An outdoor electrical box on a mower needs a lid that sheds rain and opens by hand. Datum: the box's front top edge at mid-width.

The box is 758 mm wide outside. Its rim runs level for 77 mm back, then falls at 18 degrees to the rear wall, whose outer face is 235 mm back. A foam seal lies under the lid along the front and sides. The hinge axis is 5 mm ahead of the datum and level with it; the box's 10 mm knuckles fill y ±250 to ±275, and the lid's own, separate parts welded to its front edge, fill y ±225 to ±250. Two M6 nuts in the rear wall, at y ±250 and 73 mm down, hold it shut.

It carries an emergency stop (22.5 mm hole) at mid-width, 102 mm down the slope from the ridge, and a receiver with an M16 stud 130 mm down it and 200 mm to the right. Expect 300 N blows on the stop. Yearly need: 300.

The lid follows the rim: a level strip, then an 18 degree fall, so that water runs to the rear. It is one laser-cut blank of 2 mm DC01. The bend at the ridge also stiffens it across its 757 mm width, which helps under a blow on the stop.

At the rear it turns down over the outside of the wall. Water therefore leaves beyond the box, and the two M6 screws go through this flange in 6.6 mm holes. The middle 120 mm of the flange runs 8 mm lower and turns out into a lip, so the lid lifts without a bought handle.

Shallow notches in the front edge clear the box's knuckles. The holes for the stop and the receiver are cut with the outline. At 300 a year a press tool wouldn't pay for these few bends.

The model, in OpenSCAD:

```openscad
// Box lid. x runs to the rear, y to the right, z up; the box's front top edge at mid-width is at (365, 0, 611).

$fn = 96;
eps = 0.01;

SIDES = [-1, 1];
CLEAR_6 = 6.6;  // clearance hole
BOX_T = 2;
BOX_X = [365, 600];
BOX_Y = 379;
BOX_TOP = 611;
RIDGE_X = 442;
LID_SLOPE = 18;
HINGE_Y = 250;
KNUCKLE = [10, 25];
LID_SCREW = [250, 538];
LID_GRIP = [120, 20];
STOP_RUN = 102;
STOP_HOLE = 22.5;  // IEC 60947-5-1 D22 mounting hole
GLAND_HOLE = 16.3;
RECEIVER_AT = [130, 200];

HINGE_RELIEF = KNUCKLE[1] + 7;
hem = LID_SCREW[1] - 12;

function lid_height(x) = BOX_TOP - (x - RIDGE_X) * tan(LID_SLOPE);

function way(a, b) = (b - a) / norm(b - a);
function right(w) = [w.y, -w.x];

// The arc round the bend at p, between the directions a and b, on the face d to the right of the points.
function bend(p, a, b, t, radius, d) =
    let (
        turn = atan2(cross(a, b), a * b),
        s = sign(turn),
        r = s > 0 ? radius : radius + t,
        centre = p - (right(a) + right(b)) * s * r / (1 + a * b),
        start = atan2(a.y, a.x) - s * 90,
        n = ceil(abs(turn) * $fn / 360)
    )
    [for (i = [0:n]) centre + (r + s * d) * [cos(start + turn * i / n), sin(start + turn * i / n)]];

function sheet_face(points, t, radius, d) =
    let (
        last = len(points) - 1,
        ways = [for (i = [0:last - 1]) way(points[i], points[i + 1])]
    )
    [
        points[0] + d * right(ways[0]),
        for (k = [1:last - 1]) each bend(points[k], ways[k - 1], ways[k], t, radius, d),
        points[last] + d * right(ways[last - 1])
    ];

// The section of folded sheet: its left face runs through the points, and each corner is a bend.
module sheet_section(points, t, radius) {
    left_face = sheet_face(points, t, radius, 0);
    right_face = sheet_face(points, t, radius, t);
    polygon(concat(right_face, [for (i = [len(left_face) - 1:-1:0]) left_face[i]]));
}

module lid() {
    difference() {
        rotate([90, 0, 0])
            linear_extrude(2 * (BOX_Y - 0.5), center = true)
                sheet_section([
                    [BOX_X[1] + LID_GRIP[1], hem - 8],
                    [BOX_X[1], hem - 8],
                    [BOX_X[1], lid_height(BOX_X[1])],
                    [RIDGE_X, BOX_TOP],
                    [BOX_X[0], BOX_TOP]
                ], BOX_T, BOX_T);

        for (s = SIDES) {
            // leaves a lip to lift it by
            translate([BOX_X[1], s * (LID_GRIP[0] + BOX_Y) / 2, hem - 5])
                cube([3 * LID_GRIP[1], BOX_Y, 10], center = true);

            // clears the box's knuckles
            translate([BOX_X[0], s * (HINGE_Y + HINGE_RELIEF / 2), BOX_TOP])
                cube([3, HINGE_RELIEF, 4 * BOX_T], center = true);
        }

        translate([RIDGE_X, 0, BOX_TOP])
            rotate([0, LID_SLOPE, 0]) {
                translate([STOP_RUN, 0, -eps])
                    cylinder(h = BOX_T + 2 * eps, d = STOP_HOLE);
                translate([RECEIVER_AT.x, RECEIVER_AT.y, -eps])
                    cylinder(h = BOX_T + 2 * eps, d = GLAND_HOLE);
            }

        for (s = SIDES)
            translate([BOX_X[1] - eps, s * LID_SCREW[0], LID_SCREW[1]])
                rotate([0, 90, 0])
                    cylinder(h = BOX_T + 2 * eps, d = CLEAR_6);
    }
}

lid();
```
